An air nipper must be set by hand under a cutting nest. Its holder tilts on the part wanted here, which in turn slides on the machine's base.

Datum: the part's underside, midway between the two front studs; y runs to the rear, in mm. Four M4 studs stand at x ±35, y 0 and 81. A nut holds each stud to the base, and the part rests on a 12 mm washer on top of each nut, 5.2 above the base. From its normal place the part must slide 27 forward and 2 back, then lock.

The holder has two arms, their inner faces 35 and their outer faces 56 apart. They turn on M4 screws at y 19.4, z 17.2 and lock with M4 screws at y 86.2, z 38.6. From there the holder can tilt 6 degrees flatter, and the tool's nose then comes low over the lock screws, within 8 of the middle.

Nipper and holder weigh about 0.6 kg; cutting forces balance inside the tool. The setting must not creep under tight screws. Two a year, dry room.

Creep under the screws matters more here than the 6 N of weight, so the piece is printed solid in PETG, flat on its underside.

Two side rails, 10 mm high and 12.5 wide, carry the stud slots. Each slot is 4.5 mm wide and long enough for the whole 29 mm of slide, and the nuts clamp down on full-depth plastic. A 5 mm floor joins the rails.

Two posts rise from the floor to the pivot and lock screws. They are 34.7 mm wide, which leaves 0.15 at each arm: free to tilt, yet soon closed when the screws are tightened. M4 inserts in both sides of each post stand repeated setting. The rear post has a notch 16 mm wide, starting 1 mm above the lock axis, for the nose at the flattest tilt. A raised block runs along the inside of each rail.

The model, in CadQuery:

```python
"""Cradle foot."""

import math
import cadquery as cq

M4_CLEAR = 4.5
NUT_HEIGHT = {2: 1.6, 3: 2.4, 4: 3.2}
LARGE_WASHER = {3: (3.2, 9, 0.8), 4: (4.3, 12, 1)}
BASE_TOP = 33
NIPPER_AT = (202, 115.6)  # y, z
NIPPER_TILT = 21
CRADLE_HALF = 28
CRADLE_INNER = 17.5
TILT_PIVOT, TILT_LOCK = (-108, -23), (-38, -27)  # set low, so that their inserts clear the barrel
TILT_PLAY = 0.15
STUD_X, STUD_Y, SLIDE_RANGE, FOOT_RAIL = 35, (90, 171), (-27, 2), 10
FOOT_AT = (STUD_Y[0], BASE_TOP + NUT_HEIGHT[4] + 2 * LARGE_WASHER[4][2])  # y, z


def spot(y, z):
    """Where a point of the tilted nipper lies, as (y, z) from the foot's origin."""
    tilt = math.radians(NIPPER_TILT)
    return (
        NIPPER_AT[0] + y * math.cos(tilt) - z * math.sin(tilt) - FOOT_AT[0],
        NIPPER_AT[1] + y * math.sin(tilt) + z * math.cos(tilt) - FOOT_AT[1],
    )


def make_cradle_foot():
    """Origin: underneath, between the front studs. The rails' slots set the nipper along y."""
    pivot, lock = spot(*TILT_PIVOT), spot(*TILT_LOCK)
    inner, gap = CRADLE_INNER - TILT_PLAY, CRADLE_HALF + 0.5

    base = cq.Workplane("XY").box(2 * gap, 98, 5, centered=(True, False, False)).translate((0, 6, 0))

    # one rail with its side wall
    rail = (
        cq.Workplane("XY")
        .box(STUD_X + 6 - gap, 126, FOOT_RAIL, centered=False)
        .edges("|Z")
        .fillet(1)
        .translate((gap, -12, 0))
    )
    wall = (
        cq.Workplane("YZ", origin=(CRADLE_INNER + 0.5, 0, 0))
        .polyline([(33, 5), (38, 23), (70, 23), (74, 15), (104, 15), (104, 5)])
        .close()
        .extrude(gap - CRADLE_INNER - 0.5)
        .edges("|X and >Z")
        .fillet(3)
        .edges("|X")
        .edges(">Y")
        .edges(">Z")
        .fillet(3)
    )
    side = rail.union(wall)

    # posts for the pivot and the lock
    pivot_post = (
        cq.Workplane("YZ")
        .polyline([
            (pivot[0] - 7, 5),
            (pivot[0] - 5.5, pivot[1] + 5.2),
            (pivot[0] + 5.5, pivot[1] + 5.2),
            (pivot[0] + 7, 5),
        ])
        .close()
        .extrude(inner, both=True)
        .edges("|X and >Z")
        .fillet(5)
    )
    lock_post = (
        cq.Workplane("YZ")
        .polyline([
            (lock[0] - 10, 5),
            (lock[0] - 6, lock[1] + 5.5),
            (lock[0] + 8, lock[1] + 5.5),
            (104, 5),
        ])
        .close()
        .extrude(inner, both=True)
        .edges("|X and >Z")
        .fillet(5)
    )

    # room for the nose at the flattest setting
    nose = (
        cq.Workplane("XY")
        .box(16, 105 - (lock[0] - 12), 5, centered=(True, False, False))
        .translate((0, lock[0] - 12, lock[1] + 1))
    )

    travel = SLIDE_RANGE[1] - SLIDE_RANGE[0] - 0.5
    middle = -sum(SLIDE_RANGE) / 2
    slots = (
        cq.Workplane("XY")
        .pushPoints([(x, y - STUD_Y[0] + middle) for x in (-STUD_X, STUD_X) for y in STUD_Y])
        .slot2D(travel + M4_CLEAR, M4_CLEAR, 90)
        .extrude(FOOT_RAIL)
    )
    insert_seats = (
        cq.Workplane("YZ", origin=(inner - 10, 0, 0))
        .pushPoints([pivot, lock])
        .circle((4 + 1) / 2)
        .extrude(10)
    )

    return (
        base.union(side)
        .union(side.mirror("YZ"))
        .union(pivot_post)
        .union(lock_post)
        .cut(nose)
        .cut(slots)
        .cut(insert_seats)
        .cut(insert_seats.mirror("YZ"))
    )


result = make_cradle_foot()
```
